A crank and link raise this carrier on two guide rods to load the springs of a tube pump's clamp, 300 a year. From the axis of the 4 mm pin at the link's upper end, the 5.95 mm rods stand 22.5 mm to each side in the same plane, running in sleeve bearings 7 mm outside and 10 mm long; round them, springs 10.5 mm outside and 18 mm long press down with 127 N each from a yoke 15.5 mm above the pin. The link is 5 mm thick with a 4.5 mm end radius, a wall stands 7 mm in front, and at the bottom of the 11.3 mm stroke a crank disc comes within 9.4 mm below the pin, with a bearing lug 11.9 mm below it out to 15 mm on one side.

Pin, rods and springs share one plane, so the carrier is a straight bar and the springs do not tip it on the rods. It is milled from 6061-T6 and anodised, with no tooling to pay for.

Each arm is 10 mm high, the length of its sleeve bearing, and 12 mm wide, which leaves 2.5 mm round the 7 mm bore and 1 mm to the wall in front. The arms' tops lie 2.5 mm below the pin, where the 18 mm springs have to end.

A 16 mm fork in the middle takes the link in a 5.3 mm slot and holds the pin on both sides. The weakest sections are its 5.35 mm cheeks, where the pin's hole leaves 8 mm of the 12 mm width: 127 × (22.5 − 5.3) / (8 × 5.35² / 6) + 127 / (8 × 5.35) = 60 MPa, even if the pin gives no help. The 5 mm bridge over the slot sees at most 127 × 22.5 / (12 × 5² / 6) = 57 MPa.

An arch 33 mm wide and 4 mm deep is cut from the underside. It clears the crank by 0.9 mm at the bottom of the stroke; without it, the carrier would strike crank and lug.

The part in CadQuery (millimetres):

```python
"""Carrier. About the wrist pin. Its arch clears the crank."""

import cadquery as cq

ROD_X = 22.5
ROD_BUSH = (6, 7, 10)
LINK_PIN_HOLE = 3.97
CARRIER_W, CARRIER_ZS, ARCH_X, ARCH_Z = 12, (-12.5, -2.5), 16.5, -8.5  # heights from the wrist pin
FORK_W, FORK_TOP, FORK_SLOT, FORK_SLOT_TOP = 16, 10, 5.3, 5
BOTH = (-1, 1)
ON_BASE = (True, True, False)


def block(width, zs):
    """A block across the carrier, between two heights."""
    return cq.Workplane("XY", origin=(0, 0, zs[0])).box(width, CARRIER_W, zs[1] - zs[0], centered=ON_BASE)


carrier = (
    cq.Workplane("XY", origin=(0, 0, CARRIER_ZS[0]))
    .slot2D(2 * ROD_X + CARRIER_W, CARRIER_W)
    .extrude(CARRIER_ZS[1] - CARRIER_ZS[0])
    .union(block(FORK_W, (CARRIER_ZS[1], FORK_TOP)))
    .cut(block(2 * ARCH_X, (CARRIER_ZS[0], ARCH_Z)))
    .cut(block(FORK_SLOT, (ARCH_Z, FORK_SLOT_TOP)))
)

rod_holes = (
    cq.Workplane("XY", origin=(0, 0, CARRIER_ZS[0]))
    .pushPoints([(s * ROD_X, 0) for s in BOTH])
    .circle(ROD_BUSH[1] / 2)
    .extrude(ROD_BUSH[2])
)
pin_hole = cq.Workplane("YZ").circle(LINK_PIN_HOLE / 2).extrude(FORK_W / 2, both=True)

result = carrier.cut(rod_holes).cut(pin_hole)
```
